Inside a small flying toy, a soft lithium pouch stands on edge below a circuit board. The metal shell of a charging socket hangs from that board, 1.5 mm above the pouch. In a hard landing the two can meet, and a sharp corner could cut the foil or short it.

I need something to protect the pouch there. Its upper face measures 7 x 18 mm, with corners rounded to 1.2 mm in plan and edges rounded to 0.6 mm. A protection circuit under tape adjoins one short end and should stay uncovered. A foam block will later stand on one end of your part. The toy spins at some 2,000 rpm and falls from up to 1.5 m, so nothing may wander. A robot places it, 300,000 times a year.

What is needed is a tough, insulating skin that takes little of the 1.5 mm gap. Fish paper, a dense insulating card, does this at 0.25 mm and leaves about 1.3 mm free under the socket.

The patch measures 6.6 x 17.4 mm. That covers the flat and laps a little onto the rounded edges, but stays 0.2 to 0.3 mm inside the pouch's outline, so a small placing error does not leave it hanging over the side or onto the taped circuit. The corners have a radius of 1 mm, to follow the pouch and to leave no point that lifts.

The card comes with adhesive on one side, which holds it against the spin without any clip. A steel-rule die cuts it from strip, and the robot can peel it from the backing.

The part in CadQuery (millimetres):

```python
"""Cell insulator."""

import cadquery as cq

CELL_T = 7
CELL_L = 18
INSULATOR_SIZE = (CELL_T - 0.4, CELL_L - 0.6, 0.25)  # fish paper between the pouch and the socket
PATCH_CORNER = 1


def patch(length, width, thickness):
    return (
        cq.Workplane("XY")
        .rect(length, width)
        .extrude(thickness)
        .edges("|Z")
        .fillet(PATCH_CORNER)
    )


result = patch(*INSULATOR_SIZE)
```
